Inside a relay socket, one conductor must link a plug pin to a screw terminal. Origin: the pin's axis, at the level of the conductor's foot; z points towards the plug.

- Pin: 2.36 mm, entering along z, its tip stopping at z 2.4. The ceiling is at z 9.6. Pushing in may take 15 N a pin; withdrawal should take about 2 N or more.
- Terminal: M3.5 screw at x 20.7, y 5.5, with a nut below; the seat is at z 3.6.
- Locating pegs of 1.3 mm at (6.7, 5.5) and (13.3, 5.5), on posts reaching z 3.6.
- Walls 7.8 apart pass over the terminal at z 4.16. Below them the room is 9.4 wide from x 17.9 to 21.7. A 40 N tug on the wire along z must not lift the terminal.
- An earthed rail lies behind the foot, so keep away from it where possible.
- 6 A continuous, little heating, 55 °C around it.
- No riveting or soldering; 600,000 a year.

Without joints allowed, spring and conductor must be the same piece. Phosphor bronze does both. It is stamped and bent in a progressive die from 0.46 mm strip, then nickel plated.

Two leaves, 4.2 mm wide, rise from the foot and close to a 1.6 mm gap. The pin spreads each by 0.38 mm, for an estimated 6.7 N. At 7.4 mm of height the root sees about 335 MPa. Mouths flared at 28° guide the pin in.

Just past the leaves the strip steps up 3.6 mm to the terminal's level, which takes the long run away from the rail. The run is 4 mm wide. The narrowest section, a 1.9 mm neck behind the leaves, carries 6.9 A/mm² over a very short length.

The land has a 3.9 mm screw hole and an ear at each side, 8.9 mm over both. The ears lie under the walls and resist the wire's tug. Two 1.5 mm holes fit the pegs. Bends have a 0.92 mm inside radius, twice the thickness.

The part in FreeCAD (millimetres):

```python
"""Inner contact left. Two leaves round the pin's axis, a step up, a run, and the land under the screw with an ear at each side."""

import math

import FreeCAD as App
import Part
from FreeCAD import Vector

SNUG = 0.1
PLAY = 0.2
BAY_YS = (8.8, 19.2)
PIN_CIRCLE = 17.45
STRIP_T, STRIP_R, BLANK_R, RUN_W, RUN_YS, FOOT_Z = 0.46, 0.92, 0.3, 4, (BAY_YS[0], 18.8), 7.9
LEAF_IN, LEAF_OUT, LEAF_FLOOR, LEAF_GAP, RELIEF = 1.1, 3.1, 1.9, 1.6, 0.6
LEAN, FLARE, FLARE_L, FAN = 10, 28, 1.1, 45
MID_R = STRIP_R + STRIP_T / 2
LEAF_L = ((LEAF_FLOOR - LEAF_GAP - STRIP_T) / 2 + MID_R * (2 * math.cos(math.radians(LEAN)) - 1)) / math.sin(math.radians(LEAN))
STEP_AT = LEAF_OUT + 2 * RELIEF  # here the strip climbs to its land's level, well clear of the rail
PINS = [Vector(math.cos(math.radians(angle)), math.sin(math.radians(angle)), 0) * (PIN_CIRCLE / 2) for angle in (22.5, 67.5)]
KNEES = [Vector(pin.x + y - pin.y, y, 0) for pin, y in zip(PINS, RUN_YS)]
PEG_D, PEG_AT, PEG_X = 1.3, 9, 21.4  # one peg so far along each strip, and one before its bay


def along_strip(pin, knee, distance):
    """Point on a strip's middle line, which goes from the pin to the knee and then on along x."""
    leg = knee - pin
    if distance < leg.Length:
        return pin + leg * (distance / leg.Length)
    return knee + Vector(distance - leg.Length, 0, 0)


PEGS = [[along_strip(pin, knee, PEG_AT), Vector(PEG_X, knee.y, 0)] for pin, knee in zip(PINS, KNEES)]
INNER = 0
SCREW_X = 28.75
PEDESTAL_TOP = 11.5
LAND_L = 7.8
LAND_W = 7.2
CLEARANCE_D = 3.9
EAR_X, EAR_L, EAR_SPAN = 27.9, 3, 8.9  # the land's ears lie under the bay's walls

ORIGIN = Vector(0, 0, 0)
X_AXIS = Vector(1, 0, 0)
Y_AXIS = Vector(0, 1, 0)
Z_AXIS = Vector(0, 0, 1)


def left_of(heading):
    """Unit vector to the left of a heading in degrees."""
    return Vector(-math.sin(math.radians(heading)), math.cos(math.radians(heading)), 0)


def bent_section(start, moves, thickness, radius):
    """Section of a sheet from its middle line: (straight length, then bend in degrees) for each move."""
    at, heading = start, 0
    right, left = [], []
    sides = ((-thickness / 2, right), (thickness / 2, left))
    start_cap = Part.makeLine(*[at + left_of(heading) * side for side, edges in sides])
    for length, angle in moves:
        end = at + left_of(heading - 90) * length
        for side, edges in sides:
            offset = left_of(heading) * side
            edges.append(Part.makeLine(at + offset, end + offset))
        at = end
        if angle:
            bend = math.copysign(radius + thickness / 2, angle)
            centre = at + left_of(heading) * bend
            for side, edges in sides:
                points = [centre + left_of(heading + angle * part) * (side - bend) for part in (0, 0.5, 1)]
                edges.append(Part.Arc(*points).toShape())
            heading += angle
            at = centre - left_of(heading) * bend
    end_cap = Part.makeLine(*[at + left_of(heading) * side for side, edges in sides])
    return Part.Face(Part.Wire(right + [end_cap] + left[::-1] + [start_cap]))


def rounded_plate(length, width, centre):
    """A plate of the strip's thickness with rounded corners, centred in x and y."""
    plate = Part.makeBox(length, width, STRIP_T, centre - Vector(length / 2, width / 2, 0))
    corners = [e for e in plate.Edges if e.BoundBox.ZLength > STRIP_T / 2]
    return plate.makeFillet(BLANK_R, corners)


row = INNER

pin, knee, rise = PINS[row], KNEES[row] - PINS[row], PEDESTAL_TOP - FOOT_Z
screw = Vector(SCREW_X, BAY_YS[row], 0) - pin
up = Vector(0, 0, rise)

# Leaves, step and run are drawn along x, then turned by FAN
section = bent_section(Vector(0, STRIP_T / 2, 0), [(LEAF_FLOOR / 2, 90 + LEAN), (LEAF_L, -LEAN - FLARE), (FLARE_L, 0)], STRIP_T, STRIP_R)
section = section.rotated(ORIGIN, Vector(1, 1, 1), 120)  # from XY to YZ
leaf = section.translated(Vector(-LEAF_IN, 0, 0)).extrude(Vector(LEAF_IN + LEAF_OUT, 0, 0))
other_leaf = leaf.mirror(ORIGIN, Y_AXIS)

floor = Part.makeBox(STEP_AT, LEAF_FLOOR, STRIP_T, Vector(0, -LEAF_FLOOR / 2, 0))

section = bent_section(Vector(STEP_AT - RELIEF, STRIP_T / 2, 0), [(RELIEF, 90), (rise - 2 * MID_R, -90), (SNUG, 0)], STRIP_T, STRIP_R)
section = section.rotated(ORIGIN, X_AXIS, 90)  # from XY to XZ
step = section.translated(Vector(0, -RUN_W / 2, 0)).extrude(Vector(0, RUN_W, 0))

run_at = STEP_AT + 2 * MID_R
trim = (RUN_W / 2 + BLANK_R) * math.tan(math.radians(FAN / 2))  # what the bend takes off each leg
outline = bent_section(Vector(run_at, 0, 0), [(knee.Length - run_at - trim, -FAN), (screw.x - knee.x - trim, 0)], RUN_W, BLANK_R)
run = outline.translated(up).extrude(Vector(0, 0, STRIP_T))

strip = leaf.multiFuse([other_leaf, floor, step, run]).rotated(ORIGIN, Z_AXIS, FAN)

ears = rounded_plate(EAR_L, EAR_SPAN, Vector(EAR_X - pin.x, screw.y, rise))
land = rounded_plate(LAND_L, LAND_W, screw + up)
strip = strip.multiFuse([ears, land])

holes = [Part.makeCylinder(CLEARANCE_D / 2, STRIP_T, screw + up)]
holes += [Part.makeCylinder((PEG_D + PLAY) / 2, STRIP_T, peg - pin + up) for peg in PEGS[row]]
for hole in holes:
    strip = strip.cut(hole)

result = strip.removeSplitter()
Part.show(result)
```
